A robot car for schools needs 10,000 wheel rims a year that pupils push on and pull off by hand. The shaft starts at a shoulder, taken as zero, and is 7.8 mm long, 5.4 mm round and 3.7 mm across two flats, narrowing by 0.6° a side; it brings 0.14 N m. A rubber tyre 65 mm across needs a bed 49.4 mm in diameter and 21.6 mm wide between lips no larger than 52 mm, all between 5.0 and 29.8 mm from the shoulder; screw heads on the gearbox reach 3.7 mm at 19 to 25 mm radius, and a knock along the axle puts 20 N on the tyre's edge, indoors.

Hand fitting and a 20 N knock pull against each other: the hub must hold more than the knock and still come off. Its socket is 0.06 mm tight at the mouth and narrows less than the shaft, so it grips only there. A slit 4.5 mm long makes two springy jaws, one on each flat. I expect about 40 N on and off, to be tested. The closed part behind the slit carries the torque. A knock is held along the axle by the jaws' grip or the shoulder, and it also tilts the wheel by 20 x 32.5 = 650 N mm. The closed part is only 3.3 mm long, so a jaw shares that: at most about 650 / 5.2 = 125 N, or some 27 MPa at its root, where rigid PVC yields at about 45 MPa.

Rigid PVC is cheap and tough enough to mould in one piece. The 10 mm hub starts at the shoulder, while the barrel begins 5 mm further out and clears the screw heads by 1.3 mm.

Five spokes lie near the outer face. If one took the whole knock, its outer end would see 20 x 11.8 = 236 N mm, about 30 MPa in the flat spoke alone. A rib behind it, 1.3 mm thick and 7.2 mm deep, brings that down to about 9 MPa. The inner end then sees the most, 20 x 22.5 = 450 N mm or about 14 MPa, still well below yield.

CAD program (build123d, mm):

```python
"""Rim. z points outward along the axle; z = 0 is the barrel's inner face, and the shaft's shoulder is at z = -5."""

from build123d import *

DRAFT, FINE_DRAFT = 1, 0.6
MOTOR_Y = 30
SHAFT_D, SHAFT_AF, SHAFT_SHOULDER, SHAFT_END = 5.4, 3.7, 10.6, 18.4  # the wheel shaft of a TT gearmotor
RIM_W = 24.8
WHEEL_Y = 58
RIM_Y = WHEEL_Y - RIM_W / 2
LIP_R, LIP_T, BARREL_R = 26, 1.6, 24.7
SPOKES, SPOKE_BACK_Z, SPOKE_ROOT_W, SPOKE_TIP_W = 5, RIM_W - 4.6, 14.4, 6
HUB_D, HUB_Z = 10, MOTOR_Y + SHAFT_SHOULDER - RIM_Y
HUB_GRIP, JAW_DRAFT, HUB_SLIT_W, HUB_SLIT_L = 0.06, 0.25, 1.6, 4.5
RIB_T, RIB_Z = 1.3, 13
DIMPLE_AT, DIMPLE_R, DIMPLE_DEPTH = 14.5, 1, 0.3


def flatted(diameter, across_flats):
    """A circle with two flats, above and below."""
    with BuildSketch() as section:
        Circle(diameter / 2)
        Rectangle(2 * diameter, across_flats, mode=Mode.INTERSECT)
    return section.sketch


def hub_socket():
    """The room for the shaft, from the hub's mouth. It leans less than the shaft, so it grips at the mouth, where a slit makes two jaws of the hub;
    the closed part behind carries the torque, and shares the tilt of a knock with the jaws. About 40 N on and off is expected, to be tested."""
    seat, depth = SHAFT_END - SHAFT_SHOULDER, SPOKE_BACK_Z - 0.7 - HUB_Z
    with BuildPart() as socket:
        extrude(flatted(SHAFT_D - HUB_GRIP, SHAFT_AF - HUB_GRIP), amount=seat, taper=JAW_DRAFT)
        extrude(socket.faces().sort_by(Axis.Z)[-1], amount=depth - seat, taper=FINE_DRAFT)
    return socket.part


top, back = RIM_W, SPOKE_BACK_Z
star_rim, star_hub = (25, top - 2.3), (5, top - 0.9)
with BuildPart() as rim:
    # Barrel with two tyre lips, stepped on the outer side
    with BuildSketch(Plane.XZ) as barrel:
        Polygon((24, 0), (LIP_R, 0), (LIP_R, LIP_T - 0.2), (BARREL_R, LIP_T), (BARREL_R, top - LIP_T), (LIP_R, top - LIP_T + 0.2),
                (LIP_R, top), (24.2, top), (23.8, top - 1.2), (22.5, top - 1.4), (22.2, back + 1.5), (20.8, back + 1.2), (20.7, back),
                (22.8, back), (23.2, 1), align=None)
        fillet(barrel.vertices().group_by(Axis.Y)[-1], 0.6)
    revolve(axis=Axis.Z)
    # Five-pointed star whose face falls toward the tips
    with BuildPart() as spokes:
        with BuildSketch(Plane.XY.offset(back)) as star:
            with PolarLocations(0, SPOKES):
                Polygon((6, -SPOKE_ROOT_W / 2), (23.4, -SPOKE_TIP_W / 2), (23.4, SPOKE_TIP_W / 2), (6, SPOKE_ROOT_W / 2), align=None)
            Circle(9.5)
            fillet([v for v in star.vertices() if Vector(v).length < 15], 2.5)
        extrude(amount=top - back, taper=8)
        with BuildSketch(Plane.XZ):
            Polygon((0, back), (star_rim[0], back), star_rim, star_hub, (0, star_hub[1]), align=None)
        revolve(axis=Axis.Z, mode=Mode.INTERSECT)
        rims = [e for e in spokes.edges() if min(v.Z for v in e.vertices()) > back + 1 and e.geom_type != GeomType.LINE]
        fillet([e for e in rims if 9 < Vector(e.center().X, e.center().Y).length < 21], 0.8)
    # A dimple in each spoke
    face = star_hub[1] + (star_rim[1] - star_hub[1]) * (DIMPLE_AT - star_hub[0]) / (star_rim[0] - star_hub[0])
    with Locations((0, 0, face + DIMPLE_R - DIMPLE_DEPTH)), PolarLocations(DIMPLE_AT, SPOKES):
        Sphere(DIMPLE_R, rotation=(0, 90, 0), mode=Mode.SUBTRACT)
    # Hub tube under a cup, and a rib behind each spoke
    with BuildSketch(Plane.XZ):
        Polygon((0, HUB_Z), (HUB_D / 2, HUB_Z), (HUB_D / 2 + 0.3, back - 3), (8.2, back - 3), (8.8, back), (0, back), align=None)
    revolve(axis=Axis.Z)
    with BuildSketch(Plane.XY.offset(back)):
        with PolarLocations(13.8, SPOKES):
            Rectangle(20.6, RIB_T)
    extrude(amount=RIB_Z - back, taper=DRAFT)
    # Dished centre with a raised button
    with BuildSketch(Plane.XZ) as dish:
        Polygon((0, back + 1.3), (4.2, back + 1.3), (4.5, back - 1.2), (6.4, back - 1.2), (7.9, top), (0, top), align=None)
        fillet([v for v in dish.vertices() if 1 < v.X < 7], 0.6)
    revolve(axis=Axis.Z, mode=Mode.SUBTRACT)
    # Socket for the shaft's two flats, and the slit between its jaws
    with Locations((0, 0, HUB_Z)):
        add(hub_socket(), mode=Mode.SUBTRACT)
    chamfer(rim.faces().sort_by(Axis.Z)[0].inner_wires()[0].edges(), 0.4)
    with BuildSketch(Plane.YZ.shift_origin((0, 0, HUB_Z))) as slit:
        Trapezoid(HUB_SLIT_W, HUB_SLIT_L, 90 - DRAFT, align=(Align.CENTER, Align.MIN))
        fillet(slit.vertices().group_by(Axis.Y)[-1], 0.65)
    extrude(amount=HUB_D, both=True, mode=Mode.SUBTRACT)

result = rim.part
```
